The moving end of a cable drag chain has to be held on the side of a lifting column, a steel tube 150 mm square whose side is flat for 134 mm. The chain's end link is 92 mm wide, and its middle stands 56 mm out from that side; it seats on a plane square to the side, close to its middle line, with two M6 screws 44 mm apart across the link. Chain and cables weigh about 5 kg and pull straight along the column, 40 brackets are needed a year, and the far side of the seating plane must stay open for the nuts.

The link needs a flat wing that stands out from the column, and the column a leg to hold it by: an angle, laser-cut from 4 mm S235 and bent once. The wing is 105 mm long, because the link's far edge lies 56 + 46 = 102 mm out.

The leg turns away from the link. The link's near edge is 10 mm from the column, and the bend's outer radius ends at 9 mm, so the link sits on flat metal. The leg is 55 mm long and stays on the flat part of the tube, where it is welded.

The pull of about 50 N runs parallel to the wing, which is 56 mm high that way, so the wing hardly bends. It acts in the middle of the link's 50 mm height, 25 mm off the wing, and the 50 x 25 = 1250 N mm twist the 56 x 4 mm section with only 3 x 1250 / (56 x 4²) = 4 N/mm². Two 6.6 mm holes, 34 and 78 mm from the column, take the screws.

The part in build123d (millimetres):

```python
"""Chain tail bracket."""

import math
from build123d import *

X, Y, Z = Vector(1, 0, 0), Vector(0, 1, 0), Vector(0, 0, 1)
CUT = Mode.SUBTRACT
UP = (Align.CENTER, Align.CENTER, Align.MIN)
CLEAR = {4: 4.5, 5: 5.5, 6: 6.6, 8: 9, 10: 11, 12: 13.5, 16: 18}  # clearance holes: ISO 273 medium, but 18 in place of 17.5 for M16
MAIN_TUBE = (150, 150, 6)
HALF = MAIN_TUBE[0] / 2
CARRIAGE_X = -1020
LINK = 58
LINK_H = 50
LINK_SCREWS = 44
Z_CHAIN = dict(start=(-1151, -600, 2000), run=Z, rise=-Y, links=45, bend=10, first=15, step=30, sag=0, free=(7, 23), ends=("carriage", "column"))
BRACKET_T = 4
MAST_WEB = 105
TAIL_W, TAIL_LEG = 56, 55


def at(origin, z=Z, x=None):
    """A place with its z and x directions."""
    return Location(Plane(origin, x_dir=x or (Y if abs(Vector(z).X) > 0.9 else X), z_dir=z))


def pair(span):
    return (-span / 2, span / 2)


def boss(points, way, d, length, mode=Mode.ADD):
    with Locations(*[at(p, way) for p in points]):
        Cylinder(d / 2, length, align=UP, mode=mode)


def drill(points, way, d, depth):
    boss(points, way, d, depth, CUT)


def bend_radius(t):
    return t if t < 3 else 1.25 * t


def bent_section(path, t):
    """Sheet of thickness t about a middle line in the xy plane."""
    with BuildSketch() as section:
        with BuildLine():
            FilletPolyline(*path, radius=bend_radius(t) + t / 2)
        trace(line_width=t)
    return section.sketch


def chain_headings(chain, rolled=0):
    """Each link's angle to the fixed run, once the bend has rolled on by so many links; the free run sags, and swings to meet its bracket."""
    last = chain["free"][1]

    def headings(roll, swing):
        leaves = chain["bend"] + roll + (180 - chain["first"]) / chain["step"]
        droop = chain["sag"] * ((last - leaves) / (last - leaves + roll)) ** 2
        return [min(max(180 + chain["step"] * (k - leaves), 0), 180 + swing + droop * math.cos(math.pi * max(k - leaves, 0) / (last - leaves))) for k in range(last + 1)]

    def rise(roll, swing):
        return sum(math.sin(math.radians(a)) for a in headings(roll, swing))

    swing = 0
    for _ in range(6):
        swing -= 0.01 * (rise(rolled, swing) - rise(0, 0)) / (rise(rolled, swing + 0.01) - rise(rolled, swing))
    return headings(rolled, swing) + [180] * (chain["links"] - 1 - last)


def chain_links(chain, rolled=0):
    places, pin = [], Vector(chain["start"])
    for a in map(math.radians, chain_headings(chain, rolled)):
        along = chain["run"] * math.cos(a) + chain["rise"] * math.sin(a)
        places.append(at(pin, chain["rise"] * math.cos(a) - chain["run"] * math.sin(a), along))
        pin += along * LINK
    return places


Z_LINKS = chain_links(Z_CHAIN)
MAST_AT = (Z_LINKS[0] * Pos(LINK / 2, 0, -LINK_H / 2)).position
CHAIN_OUT = CARRIAGE_X - HALF - MAST_AT.X
TAIL_PATH = [(-MAST_WEB, -BRACKET_T / 2), (-BRACKET_T / 2, -BRACKET_T / 2), (-BRACKET_T / 2, -TAIL_LEG)]

with BuildPart() as bracket:
    extrude(bent_section(TAIL_PATH, BRACKET_T), TAIL_W, Z)
    drill([(x - CHAIN_OUT, 0, TAIL_W / 2) for x in pair(LINK_SCREWS)], -Y, CLEAR[6], BRACKET_T)

result = bracket.part
```
